Melt at 230 to 260 °C and 35 MPa enters an injection mould through this bush, and the cold sprue must pull out towards the cavity with each part. Taking the back face of the mould block as datum, the bush sits in a 20 H7 bore with a 1 mm chamfer at its mouth, and the cavity's surface lies 52 mm in front; behind the datum it has a 51 mm hole through a plate, and a ring, flat from 37 mm diameter outwards, closes on it at 26 mm. The press's R15 nozzle, with a 4 mm hole, pushes on it with 50 kN every cycle, and we need one bush a year.

Hot melt and a nozzle hitting the same seat every cycle call for H13, hardened to about 50 HRC. The bush is turned and drilled first. After hardening, the taper is spark-eroded and polished, and shank, head and seat are ground.

The bore opens at 3° included, from 4.5 at the nozzle to 8.4 at the cavity, so the sprue releases forwards. The 4.5 inlet is larger than the nozzle's hole, so no lip holds the sprue back. An R16 seat lets the R15 nozzle seal near the centre.

The head is 50 across and carries the 50 kN at about 35 MPa on its underside. It is 26 high, flush with the ring's face. Melt on the 20 mm tip pushes back with 11 kN, about 15 MPa where the ring bears.

The shank, at 20.015, is a light fit: tight to melt, yet it can be driven out.

CAD program (CadQuery, mm):

```python
"""Sprue bush. Z = 0 is the underside of the head; the sprue widens towards the cavity, at -Z."""

from math import radians, tan
import cadquery as cq

THICK = 96
SADDLE_DEPTH = 44
RELIEF_R, CHAMFER = 1, 1  # grinding relief and edges of the turned pieces
PLATE_THICK = 36
RING_SUNK = 10
SPRUE_SEAT, SPRUE_LONG, SPRUE_INLET, SPRUE_TAPER = 20, THICK - SADDLE_DEPTH, 4.5, 3
SPRUE_D = SPRUE_SEAT + 0.015  # a light H7/m6 fit, which is melt-tight and can be driven out
HEAD_D = 50
HEAD_HIGH = PLATE_THICK - RING_SUNK
NOZZLE_R, NOZZLE_DEEP = 16, 3

throat = HEAD_HIGH - NOZZLE_DEEP
outlet = SPRUE_INLET / 2 + (throat + SPRUE_LONG) * tan(radians(SPRUE_TAPER / 2))

bush = (
    cq.Workplane("XZ")
    .moveTo(0, -SPRUE_LONG)
    .lineTo(SPRUE_D / 2, -SPRUE_LONG)
    .lineTo(SPRUE_D / 2, -2 * RELIEF_R)
    .threePointArc((SPRUE_D / 2 - RELIEF_R, -RELIEF_R), (SPRUE_D / 2, 0))
    .lineTo(HEAD_D / 2 - CHAMFER, 0)
    .lineTo(HEAD_D / 2, CHAMFER)
    .lineTo(HEAD_D / 2, HEAD_HIGH - CHAMFER)
    .lineTo(HEAD_D / 2 - CHAMFER, HEAD_HIGH)
    .lineTo(0, HEAD_HIGH)
    .close()
    .revolve(360, (0, 0), (0, 1))
)
nozzle = cq.Workplane("XY").sphere(NOZZLE_R).translate((0, 0, throat + NOZZLE_R))
sprue = (
    cq.Workplane("XZ")
    .polyline([
        (0, -SPRUE_LONG),
        (outlet, -SPRUE_LONG),
        (SPRUE_INLET / 2, throat),
        (SPRUE_INLET / 2, HEAD_HIGH),
        (0, HEAD_HIGH),
    ])
    .close()
    .revolve(360, (0, 0), (0, 1))
)

result = bush.cut(nozzle).cut(sprue)
```
